Steel beams of up to 6 t lie on a ladder-shaped support above a cutting bed. This post carries one of the ladder's long members where it crosses an inner cross member of the bed.

Below is a box tube 100 mm wide with corners of 12 mm radius, its top 150 mm above the floor. The post is welded to it. Above, the ladder's 80 mm box member, with 10 mm corners, rests loose with its underside at 370 mm, and is lifted off by crane.

- Worst upright load: 7 kN.
- Sparks and slag fall around it.
- 480 a year.

The height is fixed by the two members: 370 - 150 = 220 mm. What remains is the section, and strength hardly matters. A 60 x 60 x 4 box has about 855 mm² of steel, so 7 kN gives 8 MPa.

The width comes from the tubes above and below. The lower one is flat over 100 - 2 x 12 = 76 mm, so a 60 mm post leaves 8 mm each side for a fillet weld on flat steel. The upper one is flat over 80 - 2 x 10 = 60 mm, and the post spans all of that.

It is sawn from stock S235 hollow section with square ends. There are no holes, plates or caps, because the ladder only rests on it.

CAD program (CadQuery, mm):

```python
"""Long stilt."""

import cadquery as cq


class Section:  # EN 10219 hollow section, corner radius 2 x wall
    def __init__(self, w, h, wall):
        self.w = w
        self.h = h
        self.wall = wall


BED_BOTTOM = 70
CROSS_BOX = Section(100, 80, 6)
LADDER_BOX = Section(80, 80, 5)
LADDER_TOP = 450
STILT_BOX = Section(60, 60, 4)


def hollow_section(section, length):
    """Box tube along x, about its own middle."""
    outer = cq.Workplane("XY").box(length, section.w, section.h).edges("|X").fillet(2 * section.wall)
    inner = (
        cq.Workplane("XY")
        .box(length, section.w - 2 * section.wall, section.h - 2 * section.wall)
        .edges("|X")
        .fillet(section.wall)
    )
    return outer.cut(inner)


def stilt_length(member):
    return LADDER_TOP - LADDER_BOX.h - BED_BOTTOM - member.h


def make_long_stilt():
    return hollow_section(STILT_BOX, stilt_length(CROSS_BOX))


result = make_long_stilt()
```
